We need 5,000 covers a year to close the underside of a small car servo that gets splashed and rinsed. Measured in mm from the centre of its 41 × 20 footprint (corner radius 2) and from the underside, the case above has a 39.6 × 18.6 rim, corner radius 1.5, that ends at z 2.7, with a shoulder at z 3.8 and a 0.6 O-ring lying round the rim; its M2 threads start at z 2.7 at (±18.2, ±7.8) and take countersunk M2 × 5 screws with 3.5 heads, each with a 0.4 cord O-ring. The motor's back is at z 2.7, wires run beneath it down to z 1.7, and an insulating sheet of 30 × 17 × 0.2 lies under them; nothing may stand below z 0.

The cover has to squeeze a thin O-ring evenly and leave room for wires in little more than 3 mm, so I mill it from 6061-T6 and anodise it black. A lip 0.68 mm thick fits round the case's rim with 0.02 mm of play. It ends at z 3.32, 0.48 below the shoulder, which squeezes the 0.6 mm cord by a fifth.

Inside, a 39 × 18 mm tray goes down to a floor of 0.8 mm. With the sheet on it, 0.7 mm stays free under the wires. The tray leaves the corners solid for the screws.

Outside, each corner is relieved by 1.4 mm and the screw heads sink in there. That puts 3.75 mm of a 5 mm screw into the case; with heads flush at the underside it would be 2.35. On the inner face a 3 mm counterbore, 0.32 deep, squeezes each screw's O-ring.

The model, in FreeCAD:

```python
"""Bottom cover."""

import FreeCAD as App
import Part
from FreeCAD import Vector

CASE_L = 41
CASE_W = 20
CASE_R = 2
SCREW_X, SCREW_Y = 18.2, 7.8
CORNERS = [(SCREW_X, SCREW_Y), (-SCREW_X, SCREW_Y), (-SCREW_X, -SCREW_Y), (SCREW_X, -SCREW_Y)]
M2_CLEAR = 2.2
RIM_INSET, RIM_H, RIM_R, LIP_PLAY = 0.7, 1.1, 1.5, 0.02
SEAL_GAP = 0.48
SCREW_SEAL_BORE = 3
SCREW_SEAL_GAP = 0.32
BASE_Z = 2.7
LOW_SHOULDER_Z = BASE_Z + RIM_H
RELIEF, RELIEF_H, RELIEF_R = 4.4, 1.4, 2.1
FLOOR, TRAY_L, TRAY_W = 0.8, 39, 18
BOTTOM_SINK_D = 3.6
LEAD_IN = 0.1
BOTTOM_LIP_Z = LOW_SHOULDER_Z - SEAL_GAP


def rounded_box(length, width, height, radius, x=0, y=0, z=0):
    """A box with round upright edges, its base centred on x, y, z."""
    box = Part.makeBox(length, width, height, Vector(x - length / 2, y - width / 2, z))
    return box.makeFillet(radius, [e for e in box.Edges if e.BoundBox.ZLength > height / 2])


def case_block():
    return rounded_box(CASE_L, CASE_W, BOTTOM_LIP_Z, CASE_R)


def rim_block(play=0.0):
    inset = RIM_INSET - play
    return rounded_box(CASE_L - 2 * inset, CASE_W - 2 * inset, RIM_H, RIM_R + play, z=BASE_Z)


def corner_blocks(size, radius, height, z=0):
    """Four squares that reach size into the corners of the case."""
    return [rounded_box(2 * size, 2 * size, height, radius, x, y, z)
            for x in (-CASE_L / 2, CASE_L / 2) for y in (-CASE_W / 2, CASE_W / 2)]


def tray_block():
    tray = Part.makeBox(TRAY_L, TRAY_W, BASE_Z, Vector(-TRAY_L / 2, -TRAY_W / 2, FLOOR))
    return tray.cut(corner_blocks(RELIEF + FLOOR, RELIEF_R + FLOOR / 2, BASE_Z, FLOOR))


cover = case_block()
cover = cover.cut(corner_blocks(RELIEF, RELIEF_R, RELIEF_H))
cover = cover.cut(rim_block(LIP_PLAY))
top = max(cover.Faces, key=lambda f: f.CenterOfMass.z)
mouth = min(top.Wires, key=lambda w: w.Length)
cover = cover.makeChamfer(LEAD_IN, mouth.Edges)
cover = cover.cut(tray_block())

holes = []
for x, y in CORNERS:
    under_head = Vector(x, y, RELIEF_H)
    sink_depth = (BOTTOM_SINK_D - M2_CLEAR) / 2
    holes.append(Part.makeCylinder(M2_CLEAR / 2, BASE_Z, under_head))
    holes.append(Part.makeCone(BOTTOM_SINK_D / 2, M2_CLEAR / 2, sink_depth, under_head))
    holes.append(Part.makeCylinder(SCREW_SEAL_BORE / 2, SCREW_SEAL_GAP, Vector(x, y, BASE_Z - SCREW_SEAL_GAP)))
cover = cover.cut(holes)

result = cover.removeSplitter()
Part.show(result)
```
